A harvester head tilts through 130° on two 50 mm shafts, one each side, and this part houses the bearings of one shaft. Measured outward from the head's middle plane, a crank hub on the shaft ends at 117.5 mm, the frame's 10 mm side plate begins at 157 mm, and the tilt leg's inner face is at 238 mm. The part is fixed to the side plate. It takes two bronze bushes of 56 mm outside diameter, 44 mm long under a flange that is 2 mm thick and 70 mm across. The radial load reaches 30 kN. Mud and snow get everywhere, so the bearings are greased from outside the side plate. The yearly need is 120.

The room between hub and leg is 120.5 mm. Two bush flanges take 4 mm, and 0.5 mm of play at each end leaves a tube of 115.5 mm.

It is S355 hollow bar, 76 mm outside, which the flanges' 70 mm rims can rest on. It passes through the side plate and is welded there. The 56 mm seats are bored after welding, because the weld would pull a finished bore out of round and out of line with its partner.

Each seat is 46 mm deep, 2 mm more than the bush. Between them the bore is 55 mm and holds grease. If one bush takes all 30 kN, it sees 30,000 / (50 × 44) = 14 MPa.

The M6 grease hole is 60 mm from the inner end. That is between the bushes, and 13 mm outside the side plate, where a grease gun reaches it.

The part in build123d (millimetres):

```python
"""Tilt bearing tube. z = 0 is its inner end, 120 mm from the head's middle plane, and z runs outward."""

from build123d import *

X = Vector(1, 0, 0)
Z = Vector(0, 0, 1)
BASE = (Align.CENTER, Align.CENTER, Align.MIN)
TOP = (Align.CENTER, Align.CENTER, Align.MAX)


def bore(d, depth, at, way):
    """A hole into the part from the point at, against the face's normal way."""
    with Locations(Plane(at, z_dir=way)):
        Cylinder(d / 2, depth, align=TOP, mode=Mode.SUBTRACT)


PLAY = 1  # on each side of every eye
EAR_T = 12
SHORT_EYE = 40
LONG_EYE = 74
TIE_EYE = 30
SHORT_GAP, LONG_GAP, TIE_GAP = (width + 2 * PLAY for width in (SHORT_EYE, LONG_EYE, TIE_EYE))
NIPPLE = 6  # DIN 71412 grease nipple, M6
KNIFE_PIN, ARM_PIN, TILT_PIN = 35, 40, 50
BUSH_WALL = 3
BUSH_L = 36
BUSH_FLANGE = 2
TUBE_D, ARM_TUBE_D, TILT_TUBE_D = 60, 64, 76
TUBE_END = BUSH_FLANGE + 0.5  # from a lug to the tube's end
FRONT_X, FRONT_T = -520, 15
FORE_X, AFT_X, CROSS_T = -250, 130, 20
END_X, END_T = 420, 12
FRONT_IN, FORE_IN, AFT_OUT, END_OUT = FRONT_X + FRONT_T, FORE_X + CROSS_T, AFT_X + CROSS_T, END_X + END_T
LEG_Y = 238
TILT_TUBE_Y = (120, LEG_Y - TUBE_END)
SHEAR_X = 394
SHEAR_IN = SHEAR_X - LONG_GAP / 2 - EAR_T
SHEAR_BOSS_D = 70
SHEAR_OUT = 480
PIVOT_PAD = (76, 12)
SHEAR_BUSH_L = 44
GREASE_WAYS = (8, 22)
TUBES = {"Upper knife tube": (TUBE_D, KNIFE_PIN, FORE_X - FRONT_IN - 2 * TUBE_END), "Roller arm tube": (ARM_TUBE_D, ARM_PIN, AFT_X - FORE_IN - 2 * TUBE_END),
         "Near knife tube": (TUBE_D, KNIFE_PIN, SHEAR_IN - AFT_OUT - 3 * TUBE_END), "Far knife tube": (TUBE_D, KNIFE_PIN, END_X - AFT_OUT - 2 * TUBE_END),
         "Shear hub": (TUBE_D, KNIFE_PIN, END_X - PIVOT_PAD[1] - SHEAR_IN - TUBE_END), "Shear boss": (SHEAR_BOSS_D, KNIFE_PIN, SHEAR_OUT - END_OUT - TUBE_END),
         "Tilt bearing tube": (TILT_TUBE_D, TILT_PIN, TILT_TUBE_Y[1] - TILT_TUBE_Y[0])}
BUSHES = {"Knife bush": (KNIFE_PIN, BUSH_L), "Arm bush": (ARM_PIN, BUSH_L + 8), "Tilt bush": (TILT_PIN, BUSH_L + 8), "Shear bush": (KNIFE_PIN, SHEAR_BUSH_L)}


def bush_of(tube):
    return "Shear bush" if tube.startswith("Shear") else {KNIFE_PIN: "Knife bush", ARM_PIN: "Arm bush", TILT_PIN: "Tilt bush"}[TUBES[tube][1]]


GREASED = {"Upper knife tube": 55, "Roller arm tube": 160, "Near knife tube": 107, "Far knife tube": 215, "Tilt bearing tube": 60,
           "Shear hub": GREASE_WAYS[1], "Shear boss": TUBES["Shear boss"][2] - GREASE_WAYS[0]}
name = "Tilt bearing tube"

d, pin, length = TUBES[name]
seat = BUSHES[bush_of(name)][1] + 2
with BuildPart() as tube:
    Cylinder(d / 2, length, align=BASE)
    Cylinder(pin / 2 + BUSH_WALL - 0.5, length, align=BASE, mode=Mode.SUBTRACT)
    bore(pin + 2 * BUSH_WALL, seat, (0, 0, 0), -Z)
    bore(pin + 2 * BUSH_WALL, seat, (0, 0, length), Z)
    chamfer(tube.edges().filter_by(GeomType.CIRCLE).filter_by(lambda e: e.radius > d / 2 - 0.1), 1)
    bore(NIPPLE, d / 2, (d / 2, 0, GREASED[name]), X)

result = tube.part
```
